- Job: hold a drone's flight controller level above the live power board, in the middle of the hub.
- Controller: 44 x 68 x 17 mm, 60 g, glued on a 40 x 60 mm foam pad.
- Below: four M3 screws on a 64 mm square about the centre, with 6 mm spacers that end 8 mm above the board. Lock nuts, 5.5 mm across flats, go on top.
- Battery terminals begin 55 mm from the centre, on one side, and stand as high as the tray.
- Load: 2 N in a 3 g landing, and steady vibration.
- Dry, inside the hub. 60 a year.

With only 2 N to carry, insulation and a flat seat matter more than strength. Phenolic laminate gives both above a live board, and a plain routed plate needs no tooling.

The tray is 76 mm square, so the screws on their 64 mm square have 6 mm from hole centre to edge. Its edge stays 17 mm short of the battery terminals. The pad sits in the middle, and the controller's long sides pass the nuts with more than 6 mm to spare, so a socket reaches them.

It is 3 mm thick, with 6 mm corner radii and four 3.4 mm holes.

The model, in OpenSCAD:

```openscad
// Controller tray.

$fn = 96;

eps = 0.01;

clear_3 = 3.4;
plate_t = 3;
stack = [for (a = [1, -1], b = [1, -1]) [a * 32, b * 32]];  // screws of the board stack
tray_w = 76;
corner_r = 6;

module rounded_square(w, r) {
    offset(r = r)
        square(w - 2 * r, center = true);
}

// A hole from the place down into the work.
module bore(d, depth) {
    translate([0, 0, -depth - eps])
        cylinder(d = d, h = depth + 2 * eps);
}

difference() {
    linear_extrude(height = plate_t)
        rounded_square(tray_w, corner_r);

    for (p = stack)
        translate([p[0], p[1], plate_t])
            bore(clear_3, plate_t);
}
```
